Inside the right edge of a fold-up screen, this arm joins the screen's sheet-metal back to a hinge shaft. With the screen shut, and measured from the shaft's axis, the back's inner face is 6.5 mm above and the front bezel's 12 mm below; M3 screws come through the back at 30, 67 and 104 mm ahead, 174 mm from the mid-plane, and one passes sideways at 112 ahead, 6.75 below.
The display's side is 179.25 mm from the mid-plane, the fixed hinge bracket's face 186.7, and the bezel's side wall starts at 189.75. The shaft has a 6 mm hexagon and a clamping nut, and turns with 4.5 N m of friction. Fully open, the arm must land on a fixed round head, 7 mm across, whose centre then lies 8.5 ahead and 9 above the axis as seen from the screen; a push there puts 10.8 N m on the arm. Output is 4,000 a year.

Only about 3 mm is free between bracket and bezel, so the arm is a 2 mm plate on edge, with a 22 mm flange bent inward under the screen's back. The flange has three tapped M3 holes; the web has a clearance hole for the sideways screw.

A relief where the flange ends leaves the web 11.3 mm high. About 22 mm from the axis the moment is still 10.2 N m, so the stress is 10,200 / 42.6 = 240 MPa. Mild sheet would bend, so the arm is C45, hardened after cutting, bending and broaching, and nickel-plated.

The hexagon is broached to 6.04 mm. After plating, it turns less than 1° on the shaft, and the nut clamps out that play. A round seat, 1 mm deep in the back edge, meets the stop's head over an arc instead of on a line.

CAD program (CadQuery, mm):

```python
"""Right hinge arm, drawn with the screen shut.

x runs back, y to the left from the mid-plane, z up. The shaft's axis lies at x = 350, z = 35.
"""

import math

import cadquery as cq

THIN = 1
PLATE = 2
CLEAR_D = 3.2
PLAY = 0.25  # between coated sheets that slide together
AXIS_X = 350
AXIS_Z = 35
HUB_R = 6.5
SHAFT_HEX = 6
ARM_HEX = SHAFT_HEX + 0.04  # broached, with room for the nickel
STOP_D, STOP_LEVER, STOP_SEAT = 7, 8.5, 1  # the head of an M4 cap screw is the stop
STOP_OFFSET = HUB_R + STOP_D / 2 - STOP_SEAT
FACE_Z, BACK_Z = 22, 42.5
BEZEL_Z, PAN_Z = FACE_Z + THIN, BACK_Z - THIN  # their inner faces
LCD = (296.5, 358.5, 10.5)
LCD_SPACER = 10
ARM_Y = LCD[1] / 2 + LCD_SPACER + PLAY
NOTCH_X = 331

ARM_SCREWS = [(x, -174) for x in (246, 283, 320)]
TIE_SCREW = (238, BEZEL_Z + LCD[2] / 2)  # also ties the hinge arm


def make_right_hinge_arm():
    """A seat in its back edge meets the stop when the lid is fully open."""
    start, end, face, r = TIE_SCREW[0] - 8, NOTCH_X - 4, BEZEL_Z + 1.2, 3
    flat, hub, back = PAN_Z - PLATE - r, AXIS_X + HUB_R, AXIS_Z + HUB_R
    middle, inside = (start + end) / 2, -ARM_Y + PLATE

    sheet = (
        cq.Workplane("YZ", origin=(start, 0, 0))
        .polyline([
            (-ARM_Y, face), (inside, face), (inside, PAN_Z - PLATE),
            (-ARM_Y + 22, PAN_Z - PLATE), (-ARM_Y + 22, PAN_Z), (-ARM_Y, PAN_Z),
        ])
        .close()
        .extrude(end - start)
        .edges(cq.selectors.NearestToPointSelector((middle, -ARM_Y, PAN_Z)))
        .fillet(r + PLATE)
        .edges(cq.selectors.NearestToPointSelector((middle, inside, PAN_Z - PLATE)))
        .fillet(r)
    )

    side = cq.Workplane("XZ", origin=(0, inside, 0))
    plate = (
        side.polyline([
            (end - 2, face), (hub, face), (hub, back), (end + 3, back),
            (end + 3, flat - 1), (end, flat - 1), (end, flat), (end - 2, flat),
        ])
        .close()
        .extrude(PLATE)
        .edges("|Y").edges(">>Z[1]").fillet(0.9)
        .edges("|Y").edges(">X").fillet(HUB_R)
    )
    stop = side.moveTo(AXIS_X - STOP_LEVER, AXIS_Z + STOP_OFFSET).circle(STOP_D / 2).extrude(PLATE)
    shaft = side.moveTo(AXIS_X, AXIS_Z).polygon(6, ARM_HEX / math.cos(math.pi / 6)).extrude(PLATE)

    arm_holes = (
        cq.Workplane("XY", origin=(0, 0, PAN_Z))
        .pushPoints(ARM_SCREWS)
        .circle(3 / 2)  # tapped M3
        .extrude(-PLATE)
    )
    tie_hole = side.moveTo(*TIE_SCREW).circle(CLEAR_D / 2).extrude(PLATE)

    return sheet.union(plate.cut(stop).cut(shaft)).cut(arm_holes).cut(tie_hole)


result = make_right_hinge_arm()
```
